Leads run through the middle of each wrist joint, inside a rotor that turns at up to 3,800 rpm. They need a guard that turns with the slow output instead, and that also carries the output's encoder ring to the rear.

Measure from the output flange's recessed face, toward the rear. The flange has a Ø13 H7 bore, 9 mm long. The rotor's bore is Ø14 and ends at 81.5 mm. A 6701 bearing (12 × 18 × 4) sits at 82 to 86 mm, the encoder ring (bore Ø12) at 86.5 to 89 mm, with a 0.5 mm hub against the bearing's inner ring, and a 2 mm lock nut M12 × 0.5 behind it. Two leads are Ø2.7, one Ø3 and one Ø2.5; they twist by up to 270°. The load is bearing drag only. Three per robot, 360 a year.

The four leads lie in a square that fills about Ø8.7, and the rotor leaves Ø14. A Ø10 bore and a Ø12.94 outside fit between, with 0.5 mm of air to the rotor all round.

I turn it from 6061-T6 tube, supported on a centre because it is 93 mm long with a wall of 1.5 mm.

- At the front, a 1.5 mm collar, Ø16.9, stops it on the flange's face and sets its length while the adhesive cures. The outside leaves 0.03 mm a side for that bond.
- At the rear it steps down to Ø11.99 over 9.4 mm. The step locates the bearing; encoder ring and lock nut follow on the same diameter, so the ring comes off without breaking a bond.
- The front of the bore has a 1 mm chamfer, since the leads twist over this edge.

The wall under the seat is only 1 mm, and less under the nut's thread. With no more than bearing drag to carry, that is enough.

CAD program (build123d, mm):

```python
"""Small cable tube. It lies along Z with its rear toward +Z; the flange's recessed face, the brief's datum, is at z = -55."""

import math
from types import SimpleNamespace as Sizes
from build123d import *

BOND = 0.03  # a side, for adhesive
TIGHT = 0.005  # a side, off the bearing's seat, so that the bearing slides on
HEAVY = Sizes(name="Heavy", bearing="6805", journal=25, seat=37, width=7, inner_ring=28.8, shaft_bore=20.5, cam_fit=0.04, tube=19, tube_bore=15,
              guide_name="6803", guide=(17, 26, 5, 19.9), seal=(24, 32, 4), clip=(23.9, 1.3, 3), hub_at=2.5, hub=29, key_seat=1.2,
              ratchet_root=18.5, ratchet_tip=30.5, ratchet_t=3, tooth=(7, 4), pin_r=27.5, pin=6, stem=4, nose=10, solenoid=17, solenoid_h=13,
              code_r=17.5, code_t=3, post_r=37, post=26, bracket_r=45, bracket_h=11, relief=(33, 6), board_r=47, board_hole=20, lead_r=35.5, sleeve=(5.2, 7, 20),
              lead=3.4, phase_wire=2.3, wire_pitch=6, wire_hole=2.15, arch=19, lane=2.6,  # ETFE wires: 4 mm2 for 48 V, 1.5 mm2 for the phases
              terminals={"plus": (18, 23), "minus": (4, 30)}, tube_plug=(0, -21), port_plug=(22.5, -6))
LIGHT = Sizes(name="Light", bearing="6803", journal=17, seat=26, width=5, inner_ring=19.9, shaft_bore=14, cam_fit=0.025, tube=13, tube_bore=10,
              guide_name="6701", guide=(12, 18, 4, 13.8), seal=(16, 22, 3), clip=(16.2, 1.1, 2.3), hub_at=2, hub=20, key_seat=0.8,
              ratchet_root=13, ratchet_tip=21.5, ratchet_t=2, tooth=(5.5, 3), pin_r=19.5, pin=5, stem=3, nose=8, solenoid=13, solenoid_h=10,
              code_r=12, code_t=2.5, post_r=27.5, post=21, bracket_r=32, bracket_h=9, relief=(24, 5), board_r=33, board_hole=15, lead_r=25, sleeve=(3.6, 5, 16),
              lead=2.7, phase_wire=1.4, wire_pitch=4.8, wire_hole=1.55, arch=14.5, lane=2,  # ETFE wires: 2.5 mm2 for 48 V, 0.75 mm2 for the phases
              terminals={"plus": (13.5, 17), "minus": (1, 19.5)}, tube_plug=(0, -19), port_plug=(15.5, -7))
LARGE = Sizes(name="Large", kit=HEAVY, r=74.5, wall=4.5, front=83, face=101, top=100, port=80, port_r=73, seam=(50, 0.4), trim=(64, 0.28),
              rim=10, bolt=5, bolt_len=20, bolt_r=65, twist=8, key=(12, 4), pilot_r=57, neck_r=55, recess=4, band=12, collar_rim=6, collar_bolt=16, window=30,
              cover_angles=(45, 135, 225, 315), cover_post=95, edge=7, o_ring=146,
              gear_size=32, ratio=120, gear_r=69, gear_len=44, spline_r=41, gear_bolt=5, gear_bolt_len=60, gear_bolt_r=64.5,
              out_bolt=6, out_bolt_len=25, out_bolt_r=48.5, plate=5, ledge=20,
              stator_r=56.5, gap_r=33, stack=31, winding=5, casing_r=60, watts=850, rated=280, peak=459, slip=("Heavy", 4.5), grams=(1500, 1050, 300, 1350, 330))
MEDIUM = Sizes(name="Medium", kit=HEAVY, r=60, wall=4.5, front=62, face=79, top=78, port=67, port_r=59, seam=(31, 0.5), trim=(43, 0.36),
               rim=10, bolt=5, bolt_len=20, bolt_r=51, twist=10, key=(12, 4), pilot_r=44, neck_r=42, recess=4, band=12, collar_rim=6, collar_bolt=16, window=26,
               cover_angles=(45, 135, 225, 315), cover_post=65, edge=6, o_ring=118,
               gear_size=25, ratio=100, gear_r=55, gear_len=37, spline_r=31, gear_bolt=4, gear_bolt_len=50, gear_bolt_r=51,
               out_bolt=5, out_bolt_len=20, out_bolt_r=37, plate=4, ledge=17,
               stator_r=42.5, gap_r=25, stack=25, winding=4, casing_r=46, watts=650, rated=140, peak=204, slip=("Medium", 2.2), grams=(700, 480, 130, 630, 190))
SMALL = Sizes(name="Small", kit=LIGHT, r=45, wall=4, front=45, face=57, top=60, port=49, port_r=44, seam=(23, 0.5), trim=(32, 0.36),
              rim=6, bolt=3, bolt_len=14, bolt_r=37.5, twist=10, key=(8, 2.5), pilot_r=32, neck_r=30, recess=2, band=8, collar_rim=4, collar_bolt=12, window=20,
              cover_angles=(60, 180, 300), cover_post=50, edge=5, o_ring=88,
              gear_size=17, ratio=100, gear_r=40, gear_len=27, spline_r=21.5, gear_bolt=3, gear_bolt_len=35, gear_bolt_r=36.8,
              out_bolt=3, out_bolt_len=16, out_bolt_r=26.5, plate=3, ledge=12,
              stator_r=30, gap_r=17.5, stack=15, winding=3, casing_r=32.7, watts=250, rated=40, peak=70, slip=("Light", 1), grams=(270, 180, 50, 210, 60))
COVER_GAP = 2.5
LOCK_RING_T = 2
for m in (LARGE, MEDIUM, SMALL):  # heights along the axis, from the output up
    m.gear_front = -m.front + m.gear_bolt + 1
    m.gear_back = -m.front + m.gear_len
    m.wave = -m.front + 6
    m.wave_key = m.wave + m.gear_len / 6
    m.shoulder = m.gear_back + 2 * m.plate
    m.front_bearing = m.gear_back + m.plate + 1 - m.kit.width
    m.stack_z = m.gear_back + m.plate + 2 + m.winding
    m.rear_bearing = m.stack_z + m.stack + m.winding + 2
    m.casing_top = m.rear_bearing + m.kit.width + 2.5
    m.ratchet_z = m.casing_top + 1.5
    m.bracket_top = m.casing_top + m.kit.bracket_h
    m.clip_z = m.ratchet_z + m.kit.ratchet_t
    m.hub_z = m.clip_z + m.kit.hub_at
    m.shaft_top = m.hub_z + 3.5
    m.guide_z = m.shaft_top + 0.5
    m.output_code = m.guide_z + m.kit.guide[2] + 0.5
    m.motor_code = m.output_code - 1 - m.kit.code_t
    m.lock_ring = m.output_code + m.kit.code_t
    m.tube_top = m.lock_ring + LOCK_RING_T + 0.4
    m.board_z = m.casing_top + m.kit.post
    m.seal_z = -m.front + 3 - m.kit.seal[2]
    m.ledge_z = m.shoulder + m.ledge
    m.cover_r = m.r - m.wall - 4.5
    m.cover_seat = m.ledge_z + m.cover_post + COVER_GAP
    m.thread = m.bolt_len - m.rim + 1.5


def outline(points, plane=Plane.XY):
    """A closed sketch through corners (u, v) or (u, v, radius)."""
    ends = []
    for before, corner, after in zip([points[-1], *points], points, [*points[1:], points[0]]):
        here = Vector(corner[:2])
        if len(corner) == 2 or not corner[2]:
            ends.append((here, None, here))
            continue
        a, b = (Vector(before[:2]) - here).normalized(), (Vector(after[:2]) - here).normalized()
        half = math.radians(a.get_angle(b)) / 2
        reach = corner[2] / math.tan(half)
        ends.append((here + a * reach, here + (a + b).normalized() * corner[2] * (1 / math.sin(half) - 1), here + b * reach))
    with BuildSketch(plane) as sketch:
        with BuildLine():
            for (start, middle, end), following in zip(ends, [*ends[1:], ends[0]]):
                if middle is not None:
                    ThreePointArc(start, middle, end)
                if (following[0] - end).length > 1e-6:
                    Line(end, following[0])
        make_face()
    return sketch.sketch


def chamfered(points):
    """Corners (r, z) or (r, z, chamfer), with the chamfers drawn out."""
    out = []
    for before, corner, after in zip([points[-1], *points], points, [*points[1:], points[0]]):
        here = Vector(corner[:2])
        out += [tuple(here + (Vector(p[:2]) - here).normalized() * corner[2])[:2] for p in (before, after)] if len(corner) == 3 else [corner]
    return out


def turned(*points, mode=Mode.ADD):
    """Revolves the half section (r, z, chamfer) about Z."""
    return revolve(outline(chamfered(list(points)), Plane.XZ), Axis.Z, mode=mode)


m = SMALL

k, foot = m.kit, -m.face + m.recess
r, seat = k.tube / 2 - BOND, k.guide[0] / 2 - TIGHT
with BuildPart() as part:
    turned((k.tube_bore / 2, foot - 1.5, 1), (r + 2, foot - 1.5, 0.3), (r + 2, foot), (r, foot), (r, m.guide_z), (seat, m.guide_z),
           (seat, m.tube_top, 0.3), (k.tube_bore / 2, m.tube_top, 0.4))

result = part.part
```
